- The visible shell of a transport vehicle's console: front and sides in one.
- Datum: the knee line, 995 mm above the floor. Below it the face is upright; above it the face leans back 23 degrees for 490 mm.
- Frame inside: tubes whose outer sides are 361 mm apart, their fronts 33 mm behind the skin.
- Back panel: 380 mm wide, its outer face 67.75 mm behind the skin.
- On the head, measured up the slope: display glass 335.6 x 181.6 mm, centred at 224; six 22 mm buttons at 43 mm pitch and a stop button, at 104; near the top a camera hood on three M4 screws, two at 420, 75 mm to each side, and one in the middle at 462. The hood's upright 100 mm dome camera reaches in through the face, its dome centred at 376.
- On the upright face: two 76 mm loudspeakers, 87 mm below the knee and 112 mm to each side; in the middle a microphone, 65 mm below it, and a 52 x 76 mm camera window, 145 mm below it.
- The foot curves back to the vehicle's body, where its end lies between two side covers 392 mm apart, and stays above a scanner plane 186 mm up.
- Wiped with disinfectant; 20 a year.

Twenty shells a year justify a forming tool but not an injection mould, so this is 3 mm ABS, thermoformed in one piece.

It must leave the tool square to the leaning head. From there the face turns 23 degrees at the knee, then 12 and 52 at the foot: 87 in all, which leaves 3 degrees of draft at the very end. The sides have 3 degrees on the head and 2.8 on the upright face, but they taper square to the face, so round the foot their draft fades to 0.2 degrees at its end. The foot can't be widened to mend this, with only 2 mm to the side cover on each hand. So the tool must be a cavity, smooth at the foot, and not a plug: ABS shrinks by about 0.5%, which draws each side about 1 mm off the tool's wall. The shell widens from 381 mm in front to about 388 mm at its rear edge, so the 380 mm back fits between the sides. The foot ends about 200 mm above the floor, clear of the scanner plane.

The openings are routed afterwards, in one set-up for the head and one for the chest. The screen's opening is 338 x 184 mm, with 1.2 mm round the glass and 3.5 mm corners left by the cutter. Buttons get 22.3 mm holes. Three 4.5 mm holes take the hood's screws from behind. A groove 3.2 mm wide and 1 mm deep crosses the head above the screen.

The part in build123d (millimetres):

```python
"""Console front, drawn on its leaning head: x across, y up the slope from the knee line, z out of the face.
Sizes named _Z are heights above the floor; those named _Y count from the vehicle's drive axle, negative ahead of it."""

import math
from build123d import *

WALL = 3
DRAFT = 3
CONSOLE_W, CONSOLE_T, CONSOLE_Y, CONSOLE_EDGE_R, CONSOLE_CORNER_R = 381, 68, -625, 10, 16
KNEE_Z, KNEE_R, LEAN, HEAD_LENGTH = 995, 200, 23, 490
CURL_Z, CURL = 500, [(750, 12), 6, (175, 52), 32]  # the J at the console's foot: bends (radius, angle) and straights
SCREEN_W, SCREEN_H, SCREEN_S = 338, 184, 224  # _S: measured up the leaning head from the knee
SEAM_S = 320
SEAM_W = 3.2
SEAM_DEPTH = 1
BUTTON_S, BUTTON_PITCH, BUTTON_FIRST, BUTTON_COUNT, STOP_X, BUTTON_HOLE = 104, 43, -142, 6, 126, 22.3
SPEAKER_X, SPEAKER_Z, GRILLE_D = 112, 908, 72
MIC_Z = 930
MIC_HOLE = 16.3
WINDOW_W, WINDOW_H, WINDOW_Z = 52, 76, 850
HOOD_Y = -482
DOME_R = 50
DOME_Z = 1343
SIDES = (1, -1)  # left, right


def sin(a):
    return math.sin(math.radians(a))


def cos(a):
    return math.cos(math.radians(a))


def tan(a):
    return math.tan(math.radians(a))


def walk(start, heading, steps):
    """The edges of a path of straights (a length) and bends (radius, angle; positive to the left)."""
    at, edges = Vector(*start), []
    for step in steps:
        way = Vector(cos(heading), sin(heading))
        if isinstance(step, tuple):
            radius, angle = step
            chord = Vector(cos(heading + angle / 2), sin(heading + angle / 2)) * (2 * radius * abs(sin(angle / 2)))
            edges.append(Edge.make_tangent_arc(at, way, at + chord))
            at, heading = at + chord, heading + angle
        else:
            edges.append(Edge.make_line(at, at + way * step))
            at = at + way * step
    return edges


def rounded(*corners):
    """A polygon whose corners (x, y) or (x, y, radius) are rounded."""
    with BuildSketch(mode=Mode.PRIVATE) as shape:
        Polygon(*[c[:2] for c in corners], align=None)
        for c in corners:
            if len(c) > 2:
                fillet(shape.vertices().sort_by_distance((*c[:2], 0))[0], c[2])
    face = shape.face()
    return face if face.normal_at().Z > 0 else -face


def turned(profile):
    """A solid of revolution about z from corners (diameter, z)."""
    with BuildPart(mode=Mode.PRIVATE) as body:
        with BuildSketch(Plane.XZ):
            add(rounded(*[(d / 2, *rest) for d, *rest in profile]))
        revolve(axis=Axis.Z)
    return body.part


def drilled(d, places, z0, z1, sink=0):
    """Holes along z from the mouth at z0 to z1, with a 90 degree countersink of diameter sink."""
    way = math.copysign(1, z1 - z0)
    mouth = [(sink, z0), (d, z0 + way * (sink - d) / 2)] if sink else [(d, z0)]
    hole = turned([(0, z0), *mouth, (d, z1), (0, z1)])
    return [Pos(*at) * hole for at in places]


HEAD = Plane((0, CONSOLE_Y, KNEE_Z), x_dir=(1, 0, 0), z_dir=(0, -cos(LEAN), sin(LEAN))).location
CHEST = Plane((0, CONSOLE_Y, 0), x_dir=(1, 0, 0), z_dir=(0, -1, 0)).location  # the upright face: y is the height
CHEST_ON_HEAD = HEAD.inverse() * CHEST
KNEE_RUN = KNEE_R * tan(LEAN / 2)
SPINE = [(KNEE_R, LEAN), KNEE_Z - KNEE_RUN - CURL_Z, *CURL]  # the front face from the knee down


def console_body(inset, depth, run_on=0):
    """The console as a solid, inset from its skin and depth deep."""
    half = CONSOLE_W / 2 - inset
    with BuildPart(mode=Mode.PRIVATE) as body:
        with BuildSketch(Plane.XY.offset(-inset)):
            RectangleRounded(2 * half, 2 * (HEAD_LENGTH - inset), CONSOLE_CORNER_R - inset)
        extrude(amount=inset - depth, taper=-DRAFT)
        fillet(body.edges().group_by(Axis.Z)[-1], CONSOLE_EDGE_R - inset)
        split(bisect_by=Plane.XZ.offset(-KNEE_RUN), keep=Keep.BOTTOM)
        section = body.faces().sort_by(Axis.Y)[0]
        steps = [*SPINE[:-1], SPINE[-1] + run_on]
        for step, edge in zip(steps, walk((KNEE_RUN, 0), 180, steps)):
            edge = Plane.YZ * edge
            if isinstance(step, tuple):
                hinge = Axis(edge.arc_center, (1, 0, 0))
                revolve(section, hinge, step[1])
                section = section.rotate(hinge, step[1])
            else:
                extrude(section, step, dir=edge % 0)
                section = section.moved(Pos(edge @ 1 - edge @ 0))
    return body.part


DOME = Pos(0, HOOD_Y, DOME_Z)
DOME_S = (HEAD.inverse() * DOME).position.Y
HOOD_SCREWS = [(-75, 420), (75, 420), (0, 462)]
BUTTONS = [(BUTTON_FIRST + k * BUTTON_PITCH, BUTTON_S) for k in range(BUTTON_COUNT)]
CUT_R = 3.5  # inside corners left by the router


def head_openings():
    """Screen, buttons and the dome camera's way into the console."""
    with BuildSketch(mode=Mode.PRIVATE) as openings:
        with Locations((0, SCREEN_S)):
            RectangleRounded(SCREEN_W, SCREEN_H, CUT_R)
        with Locations(*BUTTONS, (STOP_X, BUTTON_S)):
            Circle(BUTTON_HOLE / 2)
        r = DOME_R + 0.5
        add(Face(Wire(walk((-r, DOME_S), -90, [(r, 180), 40, (20, 90), 2 * r - 40, (20, 90), 40]))))
    return openings.sketch


def chest_openings():
    """Loudspeakers, microphone and the 3D camera's window."""
    with BuildSketch(mode=Mode.PRIVATE) as openings:
        with Locations(*[(s * SPEAKER_X, SPEAKER_Z) for s in SIDES]):
            Circle(GRILLE_D / 2)
        with Locations((0, MIC_Z)):
            Circle(MIC_HOLE / 2)
        with Locations((0, WINDOW_Z)):
            RectangleRounded(WINDOW_W, WINDOW_H, 6)
    return openings.sketch


with BuildPart() as shell:
    add(console_body(0, CONSOLE_T))
    add(console_body(WALL, CONSOLE_T + 2), mode=Mode.SUBTRACT)
    split(bisect_by=Plane.XY.offset(round(shell.part.bounding_box().min.Z) + 5))
    extrude(head_openings(), -2 * WALL, dir=(0, 0, 1), mode=Mode.SUBTRACT)
    extrude(CHEST_ON_HEAD * chest_openings(), -2 * WALL, dir=Plane(CHEST_ON_HEAD).z_dir, mode=Mode.SUBTRACT)
    add(drilled(4.5, HOOD_SCREWS, 0, -WALL), mode=Mode.SUBTRACT)
    with Locations((0, SEAM_S)):
        Box(CONSOLE_W, SEAM_W, 2 * SEAM_DEPTH, mode=Mode.SUBTRACT)

result = shell.part
```
